- Housing of a robot arm's large joint. It holds the drive and carries the next link at a right angle. Datum: where the two axes cross.
- Drive: put in from below. Its 111 mm flange seats 31 mm below the datum, and its 93 mm body goes on upward. Twelve M4 screws on a 102 mm circle come up through the flange and stand 12 mm proud of it. Seen from above, the side link points midway between two of them.
- A shaft seal of 112 mm outside diameter closes the lower mouth, 62 mm below the datum.
- Above the drive sits a 96 mm circuit board. A cap, 124 mm across, closes the top on a plane that crosses the axis 50 mm up and rises at 11° toward the side link. Its screws go into posts on the drive.
- Side link: a 100 mm spigot, in a socket whose end face is 77 mm from the datum. One kind of link is plain and goes 13 mm in, to the socket's floor; the other is 12.7 mm long and stops with a shoulder on the end face. Six M4 countersunk screws hold it radially, 6.5 mm in from that face, two of them level with the datum. A rubber band covers their heads.
- Leads pass from the board into the side link.
- Torque up to 200 N m. Rain. 80 a year.

Two hollow cylinders that meet at a right angle would be mostly chips if milled from block. At 80 a year a pattern and one core box pay, so this is sand-cast in A356 and machined only at its seats.

The barrel is 124 mm outside, to meet the cap, with a 5.5 mm wall. At 200 N m, taken as bending, the plain barrel sees 200,000/58,100 = 3.4 MPa, so casting sets the wall and stress does not.

An inner ring, 12 mm thick, carries the drive. It is bored to 93 mm for the body, faced for the flange and tapped for the twelve screws, which use its whole thickness. The mouth below is bored to 112 mm, which lets the flange in and seats the seal.

The side branch is 116 mm across. That leaves 8 mm around the 100 mm socket for the countersunk heads. One core forms barrel and branch together, so the leads have an open way between them.

The model, in build123d:

```python
"""Large housing."""

import math
from types import SimpleNamespace
from build123d import *

LARGE = SimpleNamespace(
    name="Large", d=124, seam=63, top=85, rim_z=50, slant=11, branch=77, branch_d=116, blend=3, band=11, band_d=122,
    spigot=100, spigot_long=13, rim=8, screw_at=6.5, radial=(4, 14), count=6, wall=5.5, mouth=112, seal=6,
    size=25, hollow=29, rated=87, peak=200, speed=150, out_z=-55, out_d=76, out_bore=29, out_pcd=57, out_screw=(4, 14), plate=8,
    out_washer=(8, 0.8), out_tighten=5.1, out_dowel=(5, 14),
    seat_z=-36, flange_d=110, flange=8, pcd=102, bolts=12, screw=(4, 25), body_d=86, body_z=-20, in_z=-16, in_d=48, in_pcd=41, in_screw=(3, 25),
    can_d=93, can_flange=5, ring=12, can_top=18, stator_d=85, stack_z=-12, stack=13, coil=5.5, ledge=2, gap_d=63, rotor_bore=51, torque=1.4,
    bearing=(30, 42, 7), bearing_z=9, brake=(68, 92, 3, 16), brake_torque=2, post_r=40, posts=(20, 15), tube=(22, 16), shaft_bore=23.5,
    board_d=96, board_flat=44, encoder_d=56, poles=64, lead=6, motor_lead=4.4, sleeve=("Large lead sleeve", 6, 9), cap_wall=3, cap_screw=20,
    grams=dict(housing=700, inner=9, outer=17, output=400, input=225, stack=164, coils=168, rotor=120, brake=330, disc=55, ring=35, seal=14, screw=2.7, dowel=2.1))
SEAM_GAP = 1
BOND = 0.1
RECESS = (0.76, 0.26, 1)  # arch on both sides of a joint's barrel: its chord and rise as parts of the diameter, and its depth
UPPER_TUBE = 92
TUBE_LAP = 22
SKIM, TUBE_DOWEL = 0.5, (4, 8)  # turned off a drawn tube's wall where it is bonded; the dowel that clocks each of these seats
UPPER_SEAT = UPPER_TUBE - 2 * SKIM
NECK_END = 120
NECK_D = 102
UP = (Align.CENTER, Align.CENTER, Align.MIN)
PITCH = {2: 0.4, 2.5: 0.45, 3: 0.5, 4: 0.7, 5: 0.8, 6: 1, 8: 1.25, 10: 1.5, 16: 2, 20: 1.5, 22: 1.5, 32: 1.5}
CLEAR = {2: 2.4, 2.5: 2.9, 3: 3.4, 4: 4.5, 5: 5.5, 6: 6.6, 8: 9, 10: 11, 16: 17}
SIDES = (-1, 1)


def sin(a):
    return math.sin(math.radians(a))


def cos(a):
    return math.cos(math.radians(a))


def circle_of(d, count, start=0):
    """Points evenly spaced on a bolt circle."""
    return [(d / 2 * cos(start + k * 360 / count), d / 2 * sin(start + k * 360 / count)) for k in range(count)]


def chamfered(outline):
    """Corners (r, z) of a turned outline; a third number breaks that corner."""
    out = []
    for before, (r, z, *c), after in zip([outline[-1], *outline], outline, [*outline[1:], outline[0]]):
        for other in (before, after) if c else ():
            way = (Vector(*other[:2]) - Vector(r, z)).normalized() * c[0]
            out.append((r + way.X, z + way.Y))
        out += [] if c else [(r, z)]
    return out


def half_section(outline):
    """The face to revolve about z."""
    return Face(Wire.make_polygon([(r, 0, z) for r, z in chamfered(outline)]))


def sleeve(bore, d, z0, z1, edge=0):
    """Outline of a plain ring or disc."""
    c = (edge,) if edge else ()
    return [(bore / 2, z0, *(c if bore else ())), (d / 2, z0, *c), (d / 2, z1, *c), (bore / 2, z1, *(c if bore else ()))]


def hole(at, along, d, depth, **more):
    """A drilled hole. more: tap and thread (its depth), ream, sink (across its countersink)."""
    return dict(at=Vector(at), along=Vector(along).normalized(), d=d, depth=depth, **more)


def tapped(at, along, m, depth, through=False, pitch=None):
    pitch = pitch or PITCH[m]
    return hole(at, along, round(m - pitch + 0.001, 2 if m == 2.5 else 1), depth + (0 if through else 3 * pitch), tap=m, thread=depth, pitch=pitch, through=through)


def drills(holes):
    """What the holes take away."""
    cutters = []
    for h in holes:
        r, depth = h.get("ream", h["d"]) / 2, h["depth"]
        edge = [(r, -0.5), (r, depth)]
        if "tap" in h:
            edge = [(h["tap"] / 2, -0.5), (h["tap"] / 2, h["thread"])] + ([] if h["through"] else [(r, h["thread"]), (r, depth)])
        if "sink" in h:
            edge = [(h["sink"] / 2 + 0.5, -0.5), (r, h["sink"] / 2 - r), (r, depth)]
        cutters.append(Plane(h["at"], z_dir=h["along"]) * Solid.revolve(half_section([(0, -0.5), *edge, (0, depth)]), 360, Axis.Z))
    return cutters


def turned(outline, holes=()):
    """A piece revolved about z, and drilled."""
    with BuildPart() as piece:
        revolve(half_section(outline), Axis.Z)
        if holes:
            add(drills(holes), mode=Mode.SUBTRACT)
    return piece.part


SUNK_HEAD = 2.24
ALONG_X = Rot(0, 90, 0)


def mouth_z(j):
    return SEAM_GAP - j.seam


def ring_z(j):
    """The face of the housing that carries can and reducer."""
    return j.seat_z + j.can_flange


def rim_plane(j, lift=0):
    """The slanted face under the cap."""
    return Plane((0, 0, j.rim_z + lift), x_dir=(cos(j.slant), 0, sin(j.slant)), z_dir=(-sin(j.slant), 0, cos(j.slant)))


def radial_places(j, seam):
    """Heads of the screws round a socket whose mouth is seam; z of seam points out of the socket."""
    return [seam * Rot(0, 0, (k + 0.5) * 360 / j.count) * Pos(j.branch_d / 2 - 0.4, 0, -j.screw_at) * ALONG_X for k in range(j.count)]


def socket_holes(j, seam):
    m = j.radial[0]
    return [hole((p * Pos(0, 0, 0.6)).position, -Plane(p).z_dir, CLEAR[m], (j.branch_d - j.spigot) / 2 + 2, sink=SUNK_HEAD * m + 1.2) for p in radial_places(j, seam)]


def branch_seam(j):
    return Pos(j.branch, 0, 0) * ALONG_X


def housing_recesses(j):
    """The two arches that rise from the output's mouth; their rims have draft."""
    half, rise, deep = RECESS[0] * j.d / 2, RECESS[1] * j.d, RECESS[2]
    r = (half ** 2 + rise ** 2) / (2 * rise)
    with BuildPart() as arches:
        with Locations(*[Location(Plane((0, s * j.d / 8, mouth_z(j) + rise - r), z_dir=(0, s, 0))) for s in SIDES]):
            Cone(r - 2, r + 1, j.d / 2, align=UP)
        Cylinder(j.d / 2 - deep, 4 * j.d, rotation=(0, 0, 180), mode=Mode.SUBTRACT)
        Cylinder(j.d / 2 + 1, 4 * j.d, rotation=(0, 0, 180), mode=Mode.INTERSECT)
    return arches.part


def housing_body(j, neck=False):
    """The tee as cast, with all three ends long. neck: the elbow's housing, whose branch tapers to the tube."""
    r = j.branch_d / 2
    branch = [(0, 0), (r, 0), (r, j.branch - 8), (NECK_D / 2, NECK_END), (NECK_D / 2, NECK_END + 20), (0, NECK_END + 20)] if neck else sleeve(0, 2 * r, 0, j.branch + 20)
    with BuildPart() as tee:
        Cylinder(j.d / 2, 2 * j.top + 20, rotation=(0, 0, 180))
        add(ALONG_X * Rot(0, 0, 90) * turned(branch))
        fillet([e for e in tee.edges() if e.geom_type not in (GeomType.CIRCLE, GeomType.LINE)], j.blend)
        add(housing_recesses(j), mode=Mode.SUBTRACT)
    return tee.part


def housing_room(j, neck=False):
    """What the sand core leaves hollow, and its prints at the lower mouth and the branch; the seats keep 2 to 3 mm of stock."""
    r, low, inner = j.d / 2 - j.wall, ring_z(j), j.branch_d / 2 - j.wall - 0.5
    barrel = [(0, -j.top - 30), (j.mouth / 2 - 2, -j.top - 30), (j.mouth / 2 - 2, low - 2, 2), (j.can_d / 2 - 2, low - 2), (j.can_d / 2 - 2, low + j.ring), (r, low + j.ring, 2), (r, j.top + 10), (0, j.top + 10)]
    floor, throat = (NECK_END - TUBE_LAP, UPPER_TUBE / 2 - 3) if neck else (j.branch - j.spigot_long, j.spigot / 2 - 3)
    end = (NECK_END if neck else j.branch) + 40
    branch = [(0, 0), (inner, 0), (inner, j.branch - 10 if neck else floor - 8), (throat, floor - 2), (throat, end), (0, end)]
    with BuildPart() as room:
        add(ALONG_X * Rot(0, 0, 90) * turned(branch))
        revolve(half_section(sleeve(0, j.d - 4, low - 2, low + j.ring)), Axis.Z, mode=Mode.SUBTRACT)
        add(Rot(0, 0, 180) * turned(barrel))
    return room.part


def housing_holes(j):
    return [tapped((x, y, ring_z(j)), (0, 0, 1), j.screw[0], j.ring + 0.5, True) for x, y in circle_of(j.pcd, j.bolts, 180 / j.bolts)]


def branch_bore(j, neck):
    """Diameter, depth and mouth of the branch's socket."""
    return (UPPER_SEAT + BOND, TUBE_LAP, NECK_END) if neck else (j.spigot, j.spigot_long, j.branch)


def bore(d, mouth, floor, lead_in=0.5):
    """Outline of a bored seat with a lead-in at its mouth."""
    way = math.copysign(1, floor - mouth)
    return [(0, mouth - way), (d / 2 + lead_in + 1, mouth - way), (d / 2, mouth + way * lead_in), (d / 2, floor), (0, floor)]


def dowel_hole(at, along, depth, tight):
    """Across a bonded seat; the dowel is tight in the outer piece."""
    return hole(at, along, TUBE_DOWEL[0] - 0.2, depth, ream=TUBE_DOWEL[0] - 0.03 * tight)


def branch_holes(j, neck):
    return [dowel_hole((NECK_END - TUBE_LAP / 2, 0, -NECK_D / 2 - 2), (0, 0, 1), 11, True)] if neck else socket_holes(j, branch_seam(j))


j = LARGE
neck = False

d, deep, end = branch_bore(j, neck)
with BuildPart() as housing:
    add(housing_body(j, neck))
    split(bisect_by=Plane.XY.offset(mouth_z(j)))
    split(bisect_by=rim_plane(j), keep=Keep.BOTTOM)
    split(bisect_by=Plane.YZ.offset(end), keep=Keep.BOTTOM)
    add(housing_room(j, neck), mode=Mode.SUBTRACT)
    revolve(half_section(bore(j.mouth, mouth_z(j), ring_z(j))), Axis.Z, mode=Mode.SUBTRACT)
    revolve(half_section(bore(j.can_d, ring_z(j), ring_z(j) + j.ring + 0.5)), Axis.Z, mode=Mode.SUBTRACT)
    add(ALONG_X * turned(bore(d, end, end - deep)), mode=Mode.SUBTRACT)
    add(drills(housing_holes(j) + branch_holes(j, neck)), mode=Mode.SUBTRACT)

result = housing.part
```
